A keyhole through a painted pine door wears quickly at its edges and looks raw, so it needs a cover that also guides the key. From the key's axis, the hole in the wood is 9 mm round with a slot 7 mm wide reaching 15 mm down. The key has a 7 mm shank and a bit 4 mm wide that reaches 13 mm from the axis. The door's face is flat for 33 mm to the left and 14 mm to the right, with mouldings beyond. The cover is seen at close range on a cupboard in an eighteenth-century country style. It is touched daily, and 40 are needed a year.

The key scrapes this piece every day, so it is steel: DC01 sheet 1.5 mm thick, laser cut and painted. Laser cutting needs no tool, which suits 40 a year.

The opening is 8 mm round with a 5 mm slot reaching 14 mm down. That gives the key 0.5 mm on each side, and the plate's edge stands inside the wood's edge all round, so the key meets steel first.

The outline is two arcs meeting in rounded points, 18 mm wide and about 63 mm high. At 9 mm to each side it stays on the flat face. Its centre lies 4 mm below the key's axis, because the keyhole itself hangs downwards.

Two small round-head nails hold it, 18 mm above and 26 mm below the axis. The narrowest web, beside a nail hole, is about 4 mm, well over the sheet's thickness.

The model, in CadQuery:

```python
"""Escutcheon."""

import cadquery as cq

FIT = 0.2
KEY_D = 7
ESCUTCHEON = (18, 66, 1.5)
ESCUTCHEON_DROP = 4
BRAD = (1.5, 12)
BRAD_PITCH = 44
BIT_R = 13
BIT_W = 4
BRADS = [(0, y * BRAD_PITCH / 2 - ESCUTCHEON_DROP) for y in (-1, 1)]


def keyhole(depth, d=KEY_D + 1, width=BIT_W + 1, length=BIT_R + 1):
    slot = cq.Workplane("XY").center(0, -length / 2).slot2D(length, width, 90).extrude(depth)
    return cq.Workplane("XY").circle(d / 2).extrude(depth).union(slot)


width, height, thickness = ESCUTCHEON
plate = (
    cq.Workplane("XY")
    .moveTo(0, height / 2 - ESCUTCHEON_DROP)
    .threePointArc((width / 2, -ESCUTCHEON_DROP), (0, -height / 2 - ESCUTCHEON_DROP))
    .threePointArc((-width / 2, -ESCUTCHEON_DROP), (0, height / 2 - ESCUTCHEON_DROP))
    .close()
    .extrude(thickness)
    .edges("|Z")
    .fillet(1.5)
)
brad_holes = cq.Workplane("XY").pushPoints(BRADS).circle(BRAD[0] / 2 + FIT).extrude(thickness)

result = plate.cut(keyhole(thickness)).cut(brad_holes)
```
